- The user steadies a compass with a gloved thumb, 22 mm wide, through this part. Its far end also marks the rear of a sight line for map work.
- Datum: its swing axis, level, 1.5 mm outside the Ø60 wall of the case.
- It swings in a lug 6.6 mm wide, in a groove 3.1 mm high. The groove is closed on one side by the case wall and on the other by a rubber pad that brakes the swing. The lug's front is 3.9 mm from the axis.
- Above the lug is a block 19.2 mm wide, its underside 3.2 mm above the axis. It stops the upward swing. The middle 16 mm of its front stands 5.4 mm from the axis, and the thumb passes it.
- The part is laid in the groove before the lug is fixed to the case.
- Pull: 100 N straight out.
- With the part level, the sight line must be at least 150 mm long; its front mark is 147.6 mm from this wall. The pouch leaves 35 mm beyond the wall.
- 3,000 a year, outdoors, not magnetic.

The groove takes a 3 mm round, so the simplest answer is one bent wire that is its own axle. Brass wire of Ø3 runs straight for 9.2 mm through the lug, turns through two corners of 6 mm radius, two wire diameters, and closes in a loop of 14 mm radius. Inside, it is 25 mm wide and leaves 21 mm between lug and loop. The block above stands 1.5 mm further out than the lug, so with the ring level the thumb has 19.6 mm, enough if it is at least 2.4 mm flatter than it is wide; to be tested with gloves.

The ends meet in the lug with a 0.3 mm gap. They need no joint, because groove and wall hold both of them.

For a ring pulled at one point the moment is about 100 × 14/π = 446 N mm. On Ø3 wire that is about 170 MPa, or 200 MPa if the ends can turn in the lug, which cold-drawn brass should bear; to be tested.

The sight mark is a vee notch 0.7 mm deep, milled in the upper side of the far end. The pull bends the ring in its own plane, so the notch lies near the neutral line and costs little strength.

CAD program (OpenSCAD, mm):

```openscad
// Thumb ring. Its straight ends lie on the x axis, the loop toward -y.

$fn = 96;

LOOP_WIRE = 3;
LOOP_R = 14;
LOOP_CORNER = 6;
LOOP_FLAT = 4.6;
LOOP_GAP = 0.3;
LOOP_NOTCH = 0.7;
LOOP_TURN = 90 - acos(LOOP_FLAT / (LOOP_R - LOOP_CORNER));
LOOP_CENTRE = LOOP_CORNER + (LOOP_R - LOOP_CORNER) * cos(LOOP_TURN);

eps_turn = 0.1;  // degrees by which the corners overlap their neighbours

// wire bent about the z axis, counterclockwise from the angle start
module bend(r, start, turn) {
    rotate([0, 0, start])
        rotate_extrude(angle = turn)
            translate([r, 0])
                circle(d = LOOP_WIRE);
}

// straight end and corner on the +x side
module shoulder() {
    translate([LOOP_GAP / 2, 0, 0])
        rotate([0, 90, 0])
            cylinder(d = LOOP_WIRE, h = LOOP_FLAT - LOOP_GAP / 2);
    translate([LOOP_FLAT, -LOOP_CORNER, 0])
        bend(LOOP_CORNER, 90 - LOOP_TURN - eps_turn, LOOP_TURN + 2 * eps_turn);
}

module ring() {
    shoulder();
    mirror([1, 0, 0]) shoulder();
    translate([0, -LOOP_CENTRE, 0])
        bend(LOOP_R, 90 + LOOP_TURN, 360 - 2 * LOOP_TURN);
}

// sighting notch
module notch() {
    translate([0, -LOOP_CENTRE - LOOP_R, LOOP_WIRE / 2 - LOOP_NOTCH + 1])
        rotate([90, 0, 0])
            cylinder(d = 2, h = 2 * LOOP_WIRE, center = true, $fn = 4);
}

difference() {
    ring();
    notch();
}
```
